Two 35 mm device rails in a distribution board are joined at each end by this part, so that they can be wired on a bench and then set in the box. One part must serve both sides, turned half round.

Datum: middle of the board at the wall's face, z outward.
- Rails: at y ±75, underside z −71.5, 1 mm thick, ending at x 142. Each has a 4.4 hole at x 135 for a 3.9 x 13 thread-forming screw, and a cross slot 3 x 14 at x 126.
- Box: 3.9 screws with 7.4 heads at (148, 114) and (148, −100), on bosses with tops at z −73.5. On the other side they come at (148, 100) and (148, −114). The set must lift off with these only loosened.
- Box ribs at y ±61.5 and ±88.5: tops at z −73.5 beyond x 143, and z −78.5 from x 139.
- Box guides at y 0, ±40 and ±107, 8 long: outer faces at x 139.6, tops at z −75.5. Side wall x 157, floor z −88.

Clipping on a device puts up to 100 N on one rail end. 60,000 a year, indoors, class II.

The carrier links two rails and passes their push to the box's ribs. ABS V0, injection moulded, insulates and forms the bosses and keys in the same shot.

A 2 mm web, 16 x 244, lies on the screw bosses and the upper ribs. A flange 5 deep along the inner edge lands on the lower step of each rib, next to the rail screw. An upstand 9 high stiffens the outer edge and drops to 5 beside the rails.

Each rail rests on a seat 20 x 40. A key of 2.5 x 13.5 enters its cross slot and squares it, so one screw is enough. The screw has an 8 mm boss, 13 deep, which ends 3.5 above the floor.

The mounting holes are keyholes at y ±107: 8 mm passes the screw head, and 4.4 slots run 7 mm both ways. That puts a slot end on the screws whichever way round the part is used.

The part in build123d (millimetres):

```python
"""Rail carrier."""

from build123d import *

WALL = 2
THIN = 1.6
DRAFT, FINE_DRAFT, PLAY = 1, 0.5, 0.25
BOSS_D, PILOT_D, PILOT_DEPTH, CLEAR_D = 8, 3.1, 13, 4.4
ROW_PITCH = 150
RAIL_Z = -71.5
RAIL_SCREW_X, KEY_X, KEY_L, KEY_W = 135, 126, 14, 3
CARRIER_X, CARRIER_W, CARRIER_L, CARRIER_FOOT_Z = 148, 16, 244, -86
UPSTAND_H, FLANGE_H, SEAT_W, SEAT_L = 9, 5, 20, 40
KEYHOLE_Y, KEYHOLE_D, KEYHOLE_SHIFT = 107, 8, 7
TAB_L = 14
ROWS = [(0, ROW_PITCH / 2), (0, -ROW_PITCH / 2)]
CUT = Mode.SUBTRACT


def pad(w, h, z0, z1, at=((0, 0),), r=0, mode=Mode.ADD, draft=DRAFT):
    """Blocks, w x h at z0, that narrow by the draft toward z1."""
    with BuildSketch(*[Plane((x, y, z0), (1, 0, 0), (0, 0, z1 - z0)) for x, y in at]) as base:
        RectangleRounded(w, h, r) if r else Rectangle(w, h)
    extrude(base.sketch, abs(z1 - z0), taper=draft, mode=mode)


def peg(d, z0, z1, at, mode=Mode.ADD, draft=FINE_DRAFT):
    """Round bosses or cored holes, d across at z0, that narrow toward z1."""
    with BuildSketch(*[Plane((x, y, z0), (1, 0, 0), (0, 0, z1 - z0)) for x, y in at]) as base:
        Circle(d / 2)
    extrude(base.sketch, abs(z1 - z0), taper=draft, mode=mode)


under, inner, outer = RAIL_Z - WALL, CARRIER_X - CARRIER_W / 2, CARRIER_X + CARRIER_W / 2
ends = [(CARRIER_X, way * (CARRIER_L - WALL) / 2) for way in (1, -1)]
with BuildPart() as carrier:
    pad(CARRIER_W, CARRIER_L, under, RAIL_Z, [(CARRIER_X, 0)], draft=0)
    pad(SEAT_W, SEAT_L, under, RAIL_Z, [(inner - SEAT_W / 2, y) for _, y in ROWS], draft=0)
    # Upstand, lowered beside each rail; flange and end walls
    pad(WALL, CARRIER_L, RAIL_Z, RAIL_Z + UPSTAND_H, [(outer - WALL / 2, 0)])
    pad(CARRIER_W, SEAT_L, RAIL_Z + UPSTAND_H, RAIL_Z + FLANGE_H, [(outer, y) for _, y in ROWS], mode=CUT, draft=30)
    pad(WALL, CARRIER_L, under, under - FLANGE_H, [(inner + WALL / 2, 0)])
    pad(CARRIER_W, WALL, RAIL_Z, RAIL_Z + WALL, ends)
    pad(CARRIER_W, WALL, under, CARRIER_FOOT_Z, ends)
    # Finger tab in the middle, with a window at its foot
    pad(THIN, TAB_L, RAIL_Z + UPSTAND_H, RAIL_Z + UPSTAND_H + FLANGE_H, [(outer - WALL / 2, 0)])
    pad(KEY_W, TAB_L, RAIL_Z, under, [(outer - WALL - KEY_W / 2, 0)], mode=CUT, draft=0)
    # A key and a screw boss for each rail
    pad(KEY_W - 2 * PLAY, KEY_L - 2 * PLAY, RAIL_Z, RAIL_Z + WALL, [(KEY_X, y) for _, y in ROWS], 1)
    bosses = [(RAIL_SCREW_X, y) for _, y in ROWS]
    peg(BOSS_D, under, RAIL_Z - PILOT_DEPTH, bosses)
    peg(PILOT_D, RAIL_Z, RAIL_Z - PILOT_DEPTH, bosses, CUT)
    # Keyholes run both ways, so that one carrier serves left and right
    with BuildSketch(Plane.XY.offset(under)), Locations((CARRIER_X, KEYHOLE_Y), (CARRIER_X, -KEYHOLE_Y)):
        Circle(KEYHOLE_D / 2)
        SlotCenterToCenter(2 * KEYHOLE_SHIFT, CLEAR_D, 90)
    extrude(amount=WALL, mode=CUT)

result = carrier.part
```
